Output shaft of a right-angle servo gear motor. The customer's shaft plugs into it from either side. Positions run along its axis from the gearbox's middle plane.

- Bore for an 18 mm shaft, 18 H8 once assembled, with a 6 mm keyway reaching 11.8 mm from the axis, usable from both ends.
- Two ball bearings, 30 x 55 x 9, with inner faces at +24 and -24; a 0.5 mm shim lies inside the one at -24.
- Lip seals for 28 mm, from 36 to 43 on each side. The ends must stand out past 43.
- A helical wheel, bore 35, from -3.5 to 15.5, with a key 8 x 7 x 18 sunk 4 mm; a loose spacer fills the gap to the bearing at +24.
- Another gear turns 17.3 mm from the axis between -21.5 and -12.5.
- Torque 61 N m, peak 181 N m, both ways; 2 kN across either end.
- 3,000 a year.

Torque enters at the wheel and may leave at one end, where only a 28 mm outside and an 18 mm bore remain. At 181 N m that is about 54 MPa in shear at the 27.5 mm run-out groove, before the keyway's notch, and the keyway's corners leave 1.6 mm of wall there. So I use 42CrMo4, turned from bar, broached, induction hardened for the seal lips, and ground on its seats.

The wheel's keyseat lies opposite the bore's keyway; on the same side only 1.7 mm would part them. The wheel seat is 0.045 mm over its bore, so friction helps the key. The bore is made 18.02, because that press fit closes it slightly.

A 41 mm collar stops the wheel at -3.5. Beyond it the shaft narrows to 33 mm, which clears the passing gear by 0.8 mm and still leaves a shoulder for the shim at -23.5.

The ends stand at 45 mm each side and taper at 20 degrees to lead the seals on. Grooves 1.3 mm wide let the grinding wheel run out at the shoulders.

The model, in OpenSCAD:

```openscad
// Hollow shaft.

$fn = 96;
eps = 0.01;

LEAD_IN = 0.5;
OUTPUT_WHEEL_Z = [-3.5, 15.5];

BEARING_16006 = [30, 55, 9];
SHIM_T = 0.5;  // DIN 988; each is picked to a gauge before it goes in
OUTPUT_KEY = [8, 7, 18, 4, 3.3];
WHEEL_PRESS = 0.045;
K5 = 0.01;  // a bearing's journal over its bore
RELIEF_W = 1.3;  // run-out for the grinding wheel
RELIEF_DEPTH = 0.25;
SHAFT_END_Z = 45;
SHAFT_SEAL_D = 28;
SHAFT_BORE_D = 18.02;  // the bore is 18 H8 once assembled: the wheel's press fit closes it by 0.02
SHAFT_KEYWAY_W = 6;  // DIN 6885
SHAFT_KEYWAY_TO = 11.8;
OUTPUT_BEARING_Z = 24;  // inner faces, each side
OUTPUT_SEAT_D = 35;
OUTPUT_COLLAR_D = 41;
OUTPUT_COLLAR_Z = -9;
OUTPUT_WAIST_D = 33;

OUTPUT_JOURNAL_END = OUTPUT_BEARING_Z + BEARING_16006[2] + 0.5;
JOURNAL_D = BEARING_16006[0] + K5;
JOURNAL_LEAD_IN = 0.4 * (JOURNAL_D - SHAFT_SEAL_D) / 2;
WAIST_Z = SHIM_T - OUTPUT_BEARING_Z;
WHEEL_SEAT_D = OUTPUT_SEAT_D + WHEEL_PRESS;
WHEEL_SEAT_END = OUTPUT_WHEEL_Z[1] - 0.3;


// The half section (radius, z), with a lead-in on every step.
// Both ends taper, to lead the lip seals on.
module hollow_shaft_outline() {
    seal = SHAFT_SEAL_D / 2;
    nose = seal - 0.8;
    taper_end = SHAFT_END_Z - (seal - nose) / tan(20);
    journal = JOURNAL_D / 2;
    waist = OUTPUT_WAIST_D / 2;
    collar = OUTPUT_COLLAR_D / 2;
    seat = WHEEL_SEAT_D / 2;
    bore = SHAFT_BORE_D / 2;

    polygon([
        [nose, -SHAFT_END_Z],
        [seal, -taper_end],
        [seal, -OUTPUT_JOURNAL_END],
        [journal - JOURNAL_LEAD_IN, -OUTPUT_JOURNAL_END],
        [journal, -OUTPUT_JOURNAL_END + JOURNAL_LEAD_IN],
        [journal, WAIST_Z],
        [waist - LEAD_IN, WAIST_Z],
        [waist, WAIST_Z + LEAD_IN],
        [waist, OUTPUT_COLLAR_Z],
        [collar - LEAD_IN, OUTPUT_COLLAR_Z],
        [collar, OUTPUT_COLLAR_Z + LEAD_IN],
        [collar, OUTPUT_WHEEL_Z[0] - LEAD_IN],
        [collar - LEAD_IN, OUTPUT_WHEEL_Z[0]],
        [seat, OUTPUT_WHEEL_Z[0]],
        [seat, WHEEL_SEAT_END - LEAD_IN],
        [seat - LEAD_IN, WHEEL_SEAT_END],
        [journal, WHEEL_SEAT_END],
        [journal, OUTPUT_JOURNAL_END - JOURNAL_LEAD_IN],
        [journal - JOURNAL_LEAD_IN, OUTPUT_JOURNAL_END],
        [seal, OUTPUT_JOURNAL_END],
        [seal, taper_end],
        [nose, SHAFT_END_Z],
        // the bore
        [bore + LEAD_IN, SHAFT_END_Z],
        [bore, SHAFT_END_Z - LEAD_IN],
        [bore, -SHAFT_END_Z + LEAD_IN],
        [bore + LEAD_IN, -SHAFT_END_Z]
    ]);
}

// The run-out groove where a ground seat of diameter d meets a shoulder, from z up.
module relief(d, z) {
    translate([d / 2 - RELIEF_DEPTH, z])
        square([3, RELIEF_W]);
}

// A turned shaft, from its outline and its grooves.
module turned() {
    rotate_extrude()
        difference() {
            hollow_shaft_outline();
            relief(SHAFT_SEAL_D, -OUTPUT_JOURNAL_END - RELIEF_W);
            relief(JOURNAL_D, WAIST_Z - RELIEF_W);
            relief(WHEEL_SEAT_D, OUTPUT_WHEEL_Z[0]);
            relief(JOURNAL_D, WHEEL_SEAT_END);
            relief(SHAFT_SEAL_D, OUTPUT_JOURNAL_END);
        }
}

// A round-ended keyseat, with its floor on z = 0 and its length along x.
module keyseat(key) {
    linear_extrude(key[1] + 2)
        hull()
            for (side = [-1, 1])
                translate([side * (key[2] - key[0]) / 2, 0])
                    circle(d = key[0]);
}


difference() {
    turned();

    // keyway along the bore
    translate([0, -SHAFT_KEYWAY_W / 2, -SHAFT_END_Z - eps])
        cube([SHAFT_KEYWAY_TO, SHAFT_KEYWAY_W, 2 * (SHAFT_END_Z + eps)]);

    // keyseat under the output wheel
    translate([-(OUTPUT_SEAT_D / 2 - OUTPUT_KEY[3]), 0, (OUTPUT_WHEEL_Z[0] + OUTPUT_WHEEL_Z[1]) / 2 - 0.4])
        rotate([0, -90, 0])
            keyseat(OUTPUT_KEY);
}
```
